Air must not pass between a ground 9 mm steel piston and the foot of its cylinder in a hand-held pipette, at up to 0.05 bar either way, while the piston slides 25 mm with little friction: the whole drive has 6 N. The seal lies on a flat seat with a 9.5 mm hole and is shut in by the cylinder, whose mouth, measured up from the seat, is 14.2 mm wide to 0.8 mm, closes at 45° to 10.3 mm at 2.75, and continues at about 10.2 mm to a step at 3.4. An O-ring of 10 mm bore and 1.5 mm cord is available to load it. Make 10,000 a year, for dry running at 15 to 40 °C.

PTFE slides dry on ground steel, but it creeps and would slowly lose its grip. So the O-ring does the pressing, and the PTFE only has to slide.

The section is an L. A flange 13 mm across and 0.8 mm thick lies on the seat, and a neck 10 mm across stands on it. The O-ring sits in the corner between them, under the 45° cone. Flange, neck and cone leave room for a 1.23 mm circle, so the 1.5 mm cord is squeezed 18%. It pushes the neck inward, towards the piston, and bears on both cone and neck, which closes both leak paths: along the piston and round the outside of the seal. It also holds the flange down, but the flange's face on the seat need not be airtight.

The bore tapers from 9.1 mm at the flange, where the piston runs free, to 8.92 mm at the upper edge. Only that lip grips, by 0.08 mm, which keeps friction low. The height of 3.1 mm stops 0.3 mm short of the step.

It is turned and bored from rod in one chucking, so lip and neck are concentric.

The model, in CadQuery:

```python
"""Seal."""

import cadquery as cq

PISTON_D = 9
SEAL_D = 10
SEAL_H = 3.2
SEAL_RIM = 13
SEAL_FLANGE = 0.8
SEAL_BORE = (PISTON_D + 0.1, PISTON_D - 0.08)  # at the flange and at the lip, which grips the piston


def turned(*profile):
    """A round piece from its (radius, height) corners."""
    return cq.Workplane("XZ").polyline(profile).close().revolve(360, (0, 0), (0, 1))


flange, lip = SEAL_RIM / 2, SEAL_D / 2

result = turned(
    (SEAL_BORE[0] / 2, 0),
    (flange, 0),
    (flange, SEAL_FLANGE),
    (lip, SEAL_FLANGE),
    (lip, SEAL_H - 0.1),
    (SEAL_BORE[1] / 2, SEAL_H - 0.1),
)
```
